The piston of an exoskeleton's knee cylinder pushes a 12 mm rod under oil at up to 17.5 MPa, on one side only. It runs in a 20 mm ground steel bore, carries a U-cup seal of 12 x 20 x 5 mm, and sits on the rod's shoulder over an M8 x 1 stud 11 mm long. No oil may pass along that thread. At full stroke the piston itself must stop the rod, with the shoulder 21.7 mm from the face of the end gland, which has a 16 mm hole in its middle. At the other end of travel 23 mm are free between the shoulder and the cylinder head. It must be possible to tighten it on the rod with a spanner. Forty a year are needed.

Full pressure gives 17.5 × 314 mm² = 5.5 kN. Phosphor bronze carries this and runs on steel without scoring it, and all but the spanner flats is a turning job.

The body is 19 mm long and 19.94 mm across, 0.06 mm under the bore. Its M8 x 1 thread is blind, with 4 mm of solid metal above the drilled hole, so the seal is the only way past. The seal's groove is 6 mm wide and 12 mm at the root. A lip of just 14 mm holds the seal in, low enough to stretch it over without a split piston.

Below the shoulder a skirt of 19 mm reaches 21.7 mm round the rod and lands on the gland. Two flats, 17 mm apart, take the spanner at its end. They leave 71 mm² in contact outside the gland's hole, or 77 MPa at the full push.

CAD program (build123d, mm):

```python
"""Piston. From the face that seats on the rod's shoulder. Its thread is blind, so that no oil passes the seal, which is stretched over the lip into its groove."""

import math
from build123d import *

LEFT, RIGHT = -1, 1
SIDES = (LEFT, RIGHT)
LEAD = 0.5
FLATS_L = 10
BORE = 20
ROD_D = 12
PISTON_L = 19
PISTON_HEEL = 9
PISTON_GROOVE = 6
PISTON_LIP_D = 14
ROD_STUD = 11
SKIRT_D = 19
SKIRT_L = 21.7
SKIRT_FLATS = 17
Z = Vector(0, 0, 1)
DOWN = (Align.CENTER, Align.CENTER, Align.MAX)
CUT = Mode.SUBTRACT
PITCH = {3: 0.5, 4: 0.7, 5: 0.8, 6: 1, 8: 1.25}


def polar(radius, angle):
    return Vector(radius * math.cos(math.radians(angle)), radius * math.sin(math.radians(angle)))


def facing(spot, out):
    """A frame at the spot whose z points out of the work."""
    return Plane(origin=spot, z_dir=out).location


def arcs(points, closed=True):
    """For each corner (x, y), rounded corner (x, y, r) or hub (x, y, r, any fourth value): its arc's centre, radius, first heading and turn; a turn to the right is negative."""
    spots, hubs = [Vector(p[0], p[1]) for p in points], [p[2] if len(p) > 3 else 0 for p in points]
    headings = []
    for a, b, ra, rb in zip(spots, spots[1:] + spots[:1], hubs, hubs[1:] + hubs[:1]):
        headings.append(math.degrees(math.atan2((b - a).Y, (b - a).X) - math.asin(max(-1, min(1, (rb - ra) / (b - a).length)))))
    if not closed:
        headings[-1] = headings[-2]
    found = []
    for k, point in enumerate(points):
        before = headings[k - 1] if closed or k else headings[0]
        turn = (headings[k] - before + 180) % 360 - 180
        if hubs[k]:
            found.append((spots[k], hubs[k], before, turn % math.copysign(360, hubs[k])))
        else:
            radius = math.copysign(point[2], turn) if len(point) > 2 else 0
            found.append((spots[k] + polar(radius / math.cos(math.radians(turn / 2)), before + turn / 2 + 90), radius, before, turn))
    return found


def along(arc, aside=0):
    """Start, middle and end of an arc, moved aside to the right; a sharp corner is one point."""
    centre, radius, heading, turn = arc
    return [centre + polar(radius + aside, heading + turn * part - 90) for part in ((0, 0.5, 1) if radius else (0,))]


def face_through(runs):
    edges = []
    for run, following in zip(runs, runs[1:] + runs[:1]):
        if len(run) == 3:
            edges.append(Edge.make_three_point_arc(*run))
        if (following[0] - run[-1]).length > 1e-6:
            edges.append(Edge.make_line(run[-1], following[0]))
    return Face(Wire(edges))


def outline(points, grown=0):
    """The face inside lines and arcs."""
    return face_through([along(arc, grown) for arc in arcs(points)])


def rectangle(x0, x1, y0, y1, radius=0):
    return outline([(x, y, radius) for x, y in ((x0, y0), (x1, y0), (x1, y1), (x0, y1))])


def pad(plane, low, high, *faces, mode=Mode.ADD):
    """Sketches the faces on the plane and extrudes them from low to high."""
    with BuildSketch(plane.offset(low)) as sketch:
        add(faces)
    extrude(sketch.sketch, amount=high - low, dir=plane.z_dir, mode=mode)


def pocket(plane, low, high, *faces):
    pad(plane, low, high, *faces, mode=CUT)


def holes(spots, out, diameter, depth, lead=0):
    """Holes into the face that looks along out, with a chamfer or countersink of that depth."""
    with Locations(*[facing(spot, out) for spot in spots]):
        Cylinder(diameter / 2, depth, align=DOWN, mode=CUT)
        if lead:
            Cone(diameter / 2, diameter / 2 + lead, lead, align=DOWN, mode=CUT)


def tapped(spots, out, size, depth, pitch=None):
    """Blind threads, drilled three pitches deeper."""
    pitch = pitch or PITCH[size]
    holes(spots, out, size, depth)
    holes(spots, out, size - pitch, depth + 3 * pitch)


def spanner_flats(across, low, high):
    pocket(Plane.XY, low, high, *(rectangle(-across, across, side * across / 2, side * across) for side in SIDES))


def spin(profile):
    """Revolves a profile of (radius, z) points about z."""
    with BuildSketch(Plane.XZ) as sketch:
        add(outline(profile))
    revolve(sketch.sketch, Axis.Z)


ROD_SEAL_ID = 12  # groove diameter, on the piston

r, root, lip, groove_end = (BORE - 0.06) / 2, ROD_SEAL_ID / 2, PISTON_LIP_D / 2, PISTON_HEEL + PISTON_GROOVE
with BuildPart() as part:
    spin([(0, -SKIRT_L), (SKIRT_D / 2, -SKIRT_L), (SKIRT_D / 2, 0), (r, LEAD), (r, PISTON_HEEL), (root, PISTON_HEEL), (root, groove_end), (lip, groove_end), (lip, groove_end + 1), (root, PISTON_L), (0, PISTON_L)])
    holes([(0, 0, -SKIRT_L)], -Z, ROD_D + 0.2, SKIRT_L)
    spanner_flats(SKIRT_FLATS, -SKIRT_L, FLATS_L - SKIRT_L)
    tapped([(0, 0, 0)], -Z, 8, ROD_STUD + 1, 1)

result = part.part
```
